A robot's forearm tube is much wider than the drive that rolls it, and this part joins the two. Datum: the drive's output face, Z toward the tube.

- Drive: 110 mm spigot rising to Z 0, twelve M5 threads on 96 mm, 6 mm dowel hole at 48 mm radius.
- Fixed housing around the drive ends at Z −6, 168 mm across. Don't touch it.
- Tube: seat at Z 34, bore 126 mm and 5 mm deep, eight M6 screws on 160 mm, 6 mm dowel at 80 mm radius.
- Cable sleeve through the centre: 32 mm, with a 54 mm flange facing the tube and four M4 screws on 44 mm.
- Locking block: 32 mm wide, its middle at Z 13, seated 84 mm from the axis on the underside, two M4 screws 19 mm apart.
- Peak torque 281 N m; bending 520 N m.
- 600 a year. Light, as the arm lifts it.

All seats but the locking block's are round and share one axis, so the part is turned. It is 6061-T6, light enough for the end of an arm and firm enough for threads.

It is a cup. A 15 mm floor bolts to the drive, and a thick ring, 176 mm outside and 114 mm inside, carries the tube's M6 threads. The inside leaves room for the drive's screw heads and a socket. Twelve M5 screws hold by friction: 12 × 7 kN × 0.15 × 0.048 m = 605 N m, against a peak of 281.

A recess 4 mm deep fits over the drive's 110 mm spigot. Its rim ends at Z −4, 2 mm clear of the fixed housing. On the other side a spigot 4 mm high centres the tube.

Bending loads the tube's screws by 520 / (8 × 0.08 / 2) = 1.6 kN each, which M6 takes easily. A milled slot, 4 mm deep in the middle and 2.5 mm at its walls, keys the locking block, so its screws needn't take its side load.

The model, in build123d:

```python
"""Forearm adapter. The drive's output face, Z 0 in the brief, is at Z 188 here; the underside looks to -Y."""

import math
from typing import NamedTuple
from build123d import *

WAYS = {"+X": (1, 0, 0), "-X": (-1, 0, 0), "+Y": (0, 1, 0), "-Y": (0, -1, 0), "+Z": (0, 0, 1), "-Z": (0, 0, -1)}
ACROSS = {"+X": "+Y", "-X": "-Y", "+Y": "-X", "-Y": "+X", "+Z": "+X", "-Z": "+X"}


class Holes(NamedTuple):
    """Like holes in a face. kind: "drill", "ream" or "tap"; sink: a counterbore or spot face (across, deep)."""
    face: Plane
    at: list
    d: float
    depth: float
    kind: str = "drill"
    through: bool = True
    sink: tuple = (0, 0)
    pitch: float = 0


class Bore(NamedTuple):
    """A round seat with a flat floor and a lead-in; metal up to over above the face goes too."""
    face: Plane
    d: float
    depth: float
    lead: float = 0
    over: float = 0


class Pad(NamedTuple):
    """A flat that is milled down to the face from over above it."""
    face: Plane
    length: float
    width: float
    over: float


class Slot(NamedTuple):
    """A short blind slot along its face's X, with a lead-in."""
    face: Plane
    width: float
    depth: float


class Round(NamedTuple):
    """A piece round Z. outside and inside run z, diameter, z, diameter, ..., z; edges are broken by lead, and a loaded shoulder has the radius root."""
    outside: tuple
    inside: tuple = ()
    lead: float = 0.5
    root: float = 0


def face(out, x=0, y=0, z=0):
    """The plane through a point that looks out of the metal."""
    return Plane((x, y, z), WAYS[ACROSS[out]], WAYS[out])


def polar(radius, angle):
    return radius * math.cos(math.radians(angle)), radius * math.sin(math.radians(angle))


def ring(count, circle, start=None):
    return [polar(circle / 2, (180 / count if start is None else start) + 360 * k / count) for k in range(count)]


def pair(apart, x=0, y=0):
    return [(x - apart / 2, y), (x + apart / 2, y)]


def oblong(x0, x1, y0, y1, r):
    """The corner circles of a rounded rectangle."""
    return [(x1 - r, y1 - r, r), (x0 + r, y1 - r, r), (x0 + r, y0 + r, r), (x1 - r, y0 + r, r)]


def tapped(on, at, d, depth, through=False, pitch=0):
    return Holes(on, at, d, depth, "tap", through, pitch=pitch or PITCH[d])


def cleared(on, at, d, depth, sink=(0, 0)):
    return Holes(on, at, CLEAR[d], depth, sink=sink)


def reamed(on, at, d, depth, through=False, sink=(0, 0)):
    """One H7 hole, for a dowel or a zero pin."""
    return Holes(on, [at], d, depth, "ream", through, sink)


PITCH = {3: 0.5, 4: 0.7, 5: 0.8, 6: 1, 8: 1.25, 10: 1.5, 12: 1.75, 16: 2}
CLEAR = {3: 3.4, 4: 4.5, 5: 5.5, 6: 6.6, 8: 9, 10: 11, 12: 13.5, 16: 18}
WIDE_FIT = 0.12
DOWEL_TRAVEL = 1  # a dowel's slot is this much longer than wide
EDGE_BREAK = 0.5  # the lead-in of a dowel's slot
DRILL_POINT = 0.3  # times the diameter
TAP_RUN = 3  # pitches drilled past a blind thread
PAD_CORNER = 9.5
GROOVE = 3.2
J4_SEAT_X = 145
J4_OUT, J4_PILOT, J4_OUT_CIRCLE = 43, 110, 96
J4_OUT_TAPS = tapped(face("+Z", z=J4_OUT), ring(12, J4_OUT_CIRCLE), 5, 12)
J4_DOWEL = reamed(J4_OUT_TAPS.face, (J4_OUT_CIRCLE / 2, 0), 6, 7)
BAND_D = 176
BAND_CIRCLE = 160
TUBE_START = 222
TUBE_PILOT = 126
ADAPTER_FLOOR = 203
ADAPTER = Round((184, BAND_D, TUBE_START, TUBE_PILOT - WIDE_FIT, 226), (184, J4_PILOT, J4_SEAT_X + J4_OUT, 32, ADAPTER_FLOOR, 114, 226), 0.8)
ADAPTER_BOLTS = cleared(face("+Z", z=ADAPTER_FLOOR), J4_OUT_TAPS.at, 5, 15)
ADAPTER_TAPS = tapped(face("+Z", z=TUBE_START), ring(8, BAND_CIRCLE), 6, 13)
ADAPTER_DOWEL_HOLE = reamed(face("-Z", z=J4_SEAT_X + J4_OUT), *J4_DOWEL.at, 6, 8)
ADAPTER_DOWEL = reamed(ADAPTER_TAPS.face, (BAND_CIRCLE / 2, 0), 6, 8)
J4_SLEEVE_TAPS = tapped(ADAPTER_BOLTS.face, ring(4, 44), 4, 9)
ZERO_BLOCK, ZERO_FLOOR, ZERO_PLAY = (32, 32, 18), 84, 0.16
ZERO_PAD = Pad(face("-Y", 0, -ZERO_FLOOR, 201), ZERO_BLOCK[0] + ZERO_PLAY, 64, 5)  # a slot that keys the block
ZERO_TAPS = tapped(ZERO_PAD.face, pair(19), 4, 10)


def hull(circles):
    """The face inside a band drawn anticlockwise round circles (x, y, radius)."""
    if len(circles) == 1:
        return Face(Wire.make_circle(circles[0][2], Plane((*circles[0][:2], 0))))
    on = lambda c, a: (c[0] + c[2] * math.cos(a), c[1] + c[2] * math.sin(a))
    nexts = [*circles[1:], circles[0]]
    ways = [math.atan2(b[1] - a[1], b[0] - a[0]) - math.acos((a[2] - b[2]) / math.dist(a[:2], b[:2])) for a, b in zip(circles, nexts)]
    edges = []
    for k, (a, b) in enumerate(zip(circles, nexts)):
        middle = ways[k - 1] + (ways[k] - ways[k - 1]) % math.tau / 2
        edges += [Edge.make_three_point_arc(on(a, ways[k - 1]), on(a, middle), on(a, ways[k])), Edge.make_line(on(a, ways[k]), on(b, ways[k]))]
    return Face(Wire(edges))


def spun(points, radius=0):
    """A solid of revolution under points (radius, z), blended at the inner ones."""
    with BuildPart() as part:
        with BuildSketch(Plane.XZ) as outline:
            Polygon(*dict.fromkeys([(0, points[0][1]), *points, (0, points[-1][1])]), align=None)
            if radius:
                fillet([v for v in outline.vertices() if any(math.dist((v.X, v.Y), p) < 0.01 for p in points[1:-1])], radius)
        revolve(axis=Axis.Z)
    return part.part


def contour(steps, lead, side, ends):
    """Points (radius, z) up a stepped outside (side 1) or bore (side -1), with its standing edges broken."""
    zs, rs, points = steps[::2], [d / 2 for d in steps[1::2]], []
    for k, r in enumerate(rs):
        for z, other, way in ((zs[k], k - 1, 1), (zs[k + 1], k + 1, -1)):
            drop = side * (r - rs[other]) if 0 <= other < len(rs) else math.inf * (1 if z in ends else -1)
            points += [(r - side * lead, z), (r, z + way * lead)][::way] if lead and drop > GROOVE / 2 else [(r, z)]
    return points


def contours(shape):
    ends = shape.outside[0], shape.outside[-1]
    return contour(shape.outside, shape.lead, 1, ends), contour(shape.inside, shape.lead, -1, ends)


def turn(shape):
    """Revolves a Round into the part that is being built."""
    outer, inner = contours(shape)
    if not inner:
        inner = [(0, outer[0][1]), (0, outer[-1][1])]
    elif inner[0][1] > outer[0][1]:
        inner = [(0, outer[0][1]), (0, inner[0][1]), *inner]
    elif inner[-1][1] < outer[-1][1]:
        inner = [*inner, (0, inner[-1][1]), (0, outer[-1][1])]
    outline = Face(Wire.make_polygon([(r, 0, z) for r, z in outer + inner[::-1]]))
    if shape.root:
        outline = outline.fillet_2d(shape.root, outline.vertices().sort_by_distance((shape.outside[3] / 2, 0, shape.outside[2]))[:1])
    revolve(outline, Axis.Z)


def pilot(holes):
    """The drill that goes first: its diameter, and how deep that stays full."""
    d = holes.d - {"drill": 0, "ream": 0.2, "tap": holes.pitch}[holes.kind]
    return round(d + 0.001, 1), holes.depth + (0 if holes.through else {"drill": 0, "ream": 1, "tap": TAP_RUN * holes.pitch}[holes.kind])


def machine(*features):
    """Takes Holes, Bores, Pads and Slots out of the part that is being built."""
    for f in features:
        if isinstance(f, Pad):
            outline = hull(oblong(-f.length / 2, f.length / 2, -f.width / 2, f.width / 2, PAD_CORNER))
            extrude(f.face * outline, f.over, dir=f.face.z_dir, mode=Mode.SUBTRACT)
        elif isinstance(f, Slot):
            outline = hull([(*at, f.width / 2) for at in pair(DOWEL_TRAVEL)])
            extrude(f.face * outline, f.depth, dir=-f.face.z_dir, mode=Mode.SUBTRACT)
            chamfer(edges(Select.LAST).group_by(Axis(f.face.origin, f.face.z_dir))[-1], EDGE_BREAK)
        elif isinstance(f, Bore):
            r = f.d / 2
            add(f.face * spun([(r, -f.depth), *([(r, -f.lead), (r + f.lead, 0)] if f.lead else []), (r + f.lead, f.over)]), mode=Mode.SUBTRACT)
        else:
            d, depth = pilot(f)
            tip = [] if f.through else [(0, -depth - DRILL_POINT * d), (d / 2, -depth), (d / 2, -f.depth)]
            mouth = [(f.d / 2, -f.sink[1]), (f.sink[0] / 2, -f.sink[1]), (f.sink[0] / 2, 0)] if f.sink[0] else [(f.d / 2, 0)]
            hole = spun([*tip, (f.d / 2, -f.depth), *mouth])
            add([f.face * Pos(at) * hole for at in f.at], mode=Mode.SUBTRACT)


def make_round(shape, *features):
    """Any turned piece, with its holes and flats."""
    with BuildPart() as part:
        turn(shape)
        machine(*features)
    return part.part


result = make_round(ADAPTER, ZERO_PAD, ADAPTER_BOLTS, ADAPTER_TAPS, J4_SLEEVE_TAPS, ZERO_TAPS, ADAPTER_DOWEL_HOLE, ADAPTER_DOWEL)
```
